- Sits inside a robot's tin head and gives every face piece something firm to screw into from outside.
- Datum: centre of the head can's open lower rim; angles from the front.
- Can: 76.5 mm inside radius, 0.25 mm wall, eight beads 1.2 mm deep projecting inward, about 6.4 mm wide and centred every 14.5 mm from z = 28.25 to 129.75; underside of its closed top at z = 153.75.
- Seven screws enter radially: at 0°, z = 50, 108 and 146; at 78° left and right, z = 50 and 146. The one at 0°, z = 50 is a 3 mm wood screw, the others are 2.9 mm tapping screws.
- Two eyes with M8 x 0.75 necks, 8 mm long, enter at 25° left and right, z = 140. Their nuts, 13 mm across flats and 4 mm thick, cannot be reached once the head is closed.
- Two posts below, 16.6 mm apart, rise from z = 11 to 21 at the front and must locate the frame.
- Lamp leads need a tying point.
- Light, static load; one a year.

Loose nuts behind nine holes would be hard to hold in a closed can. One printed PA12 frame takes seven screws directly, holds the two eye nuts captive and lines up the whole face.

Two bows, 7 mm high, follow the wall at z = 50 and 146, each braced by a straight stay. A spine 16 mm wide joins them. It runs from z = 12 to the can's closed top, and its chamfered foot drops between the posts with 0.3 mm on each side.

The frame keeps to a 75 mm radius, 0.3 mm inside the beads. Only the pads at the screws and eyes reach the wall, between or above the beads. The frame is trimmed to 150 mm wide, so it slides up the can set back a little and then moves forward into place.

Seven bosses, 11 mm deep, have 2.3 mm pilot holes. Two hexagonal pockets, 13.3 mm across flats, keep the eye nuts from turning. The pockets are open toward the inside, so the nuts are glued in before the frame goes into the can. Leads are tied to the lower stay.

CAD program (CadQuery, mm):

```python
"""Face frame. Lies inside the head's wall and takes every screw of the face from outside: two stayed bows on a spine. Origin at the centre of the can's open rim."""

import math

import cadquery as cq

CAN_R = 153 / 2
TIN = 0.25
WALL_R = CAN_R + TIN
BODY_H, HEAD_H = 235, 158
BEAD_PITCH = 14.5
BEAD_DEPTH = 1.2
PANEL_DEPTH = 4
FLOOR_GAP = 62
BODY_TOP = FLOOR_GAP + BODY_H
M8_HOLE = 8.5
FACE_PILOT = 2.3
DISC_T = 9
DISC_INSET = 2
BASE_Z = BODY_TOP + DISC_INSET
BASE_TOP = BASE_Z + DISC_T
KEY_LEAD = 1.5
LINER_R, LAND_PAD = CAN_R - BEAD_DEPTH - 0.3, 7  # what lies inside a wall clears its beads, and bears on pads that fit between them
EYE_AZ = 25
EYE_Z = 437
NOSE_Z = 405
NOSE_SCREW_Y = 38
SPEC_Z = 443
HINGE_Y = 13
TEMPLE_DROP = 13
SIDE_AZ = 78  # temples and buckles lie flat on the can here
MOUTH_Z = BODY_TOP + HEAD_H / 2 - 2 * BEAD_PITCH
PRINT_PLAY = 0.3
FRAME_T, SPINE_W, STAY_Y, FRAME_BOSS = 3, 16, -18.5, 11
EYE_PAD, EYE_BOSS, EYE_NUT_SEAT, EYE_NUT = 12, 20, 3.5, (13, 4)


def on_wall(az, z, r=WALL_R):
    """A place on a can that stands on the z axis: Y up, Z out of the wall."""
    s, c = math.sin(math.radians(az)), math.cos(math.radians(az))
    return cq.Workplane(cq.Plane(origin=(r * s, -r * c, z), xDir=(c, s, 0), normal=(s, -c, 0)))


TEMPLE_Z = SPEC_Z + HINGE_Y - TEMPLE_DROP
FACE_SCREWS = [*[(0, z - BODY_TOP) for z in (MOUTH_Z, NOSE_Z, NOSE_Z + NOSE_SCREW_Y)], *[(a, z - BODY_TOP) for a in (-SIDE_AZ, SIDE_AZ) for z in (MOUTH_Z, TEMPLE_Z)]]
EYES = [(a, EYE_Z - BODY_TOP) for a in (-EYE_AZ, EYE_AZ)]
FRAME_LEVELS = (MOUTH_Z - BODY_TOP, TEMPLE_Z - BODY_TOP)

foot, top = BASE_TOP - BODY_TOP + 1, HEAD_H - PANEL_DEPTH - TIN

# pads that bear on the wall
pads = cq.Workplane("XY")
for az, z in FACE_SCREWS:
    pads = pads.union(on_wall(az, z, CAN_R).circle(LAND_PAD / 2).extrude(-FRAME_BOSS))
for az, z in EYES:
    pads = pads.union(on_wall(az, z, CAN_R).circle(EYE_PAD / 2).extrude(-EYE_NUT_SEAT))
pads = pads.intersect(cq.Workplane("XY").circle(CAN_R).extrude(HEAD_H))
pads = pads.intersect(cq.Workplane("XY").box(2 * LINER_R, 2 * CAN_R, HEAD_H, centered=(True, True, False)))  # narrow enough to pass the beads

# a bow and its stay
window = (
    cq.Workplane("XY", origin=(0, 0, -LAND_PAD / 2))
    .circle(LINER_R - FRAME_T)
    .extrude(LAND_PAD)
    .cut(cq.Workplane("XY").box(2 * CAN_R, FRAME_T, 2 * LAND_PAD).translate((0, STAY_Y, 0)))
)
bow = (
    cq.Workplane("XY")
    .box(2 * CAN_R, CAN_R, LAND_PAD)
    .translate((0, STAY_Y + FRAME_T / 2 - CAN_R / 2, 0))
    .cut(window)
)

# spine
frame = (
    cq.Workplane("XZ", origin=(0, -(LINER_R - FRAME_T), (foot + top) / 2))
    .rect(SPINE_W, top - foot)
    .extrude(2 * FRAME_T)
    .edges("|Y")
    .edges("<Z")
    .chamfer(KEY_LEAD)
)
for z in FRAME_LEVELS:
    frame = frame.union(bow.translate((0, 0, z)))
for az, z in EYES:
    frame = frame.union(on_wall(az, z).circle(EYE_BOSS / 2).extrude(-(EYE_NUT_SEAT + EYE_NUT[1])))
frame = frame.intersect(cq.Workplane("XY").circle(LINER_R).extrude(HEAD_H))

part = pads.union(frame)

# screw pilots, eye holes and their nut seats
for az, z in FACE_SCREWS:
    part = part.cut(on_wall(az, z, CAN_R).circle(FACE_PILOT / 2).extrude(-FRAME_BOSS))
for az, z in EYES:
    part = part.cut(on_wall(az, z).circle(M8_HOLE / 2).extrude(-EYE_NUT_SEAT))
    part = part.cut(
        on_wall(az, z, WALL_R - EYE_NUT_SEAT)
        .polygon(6, (EYE_NUT[0] + PRINT_PLAY) / math.cos(math.pi / 6))
        .extrude(-2 * EYE_NUT[1])
    )

result = part
```
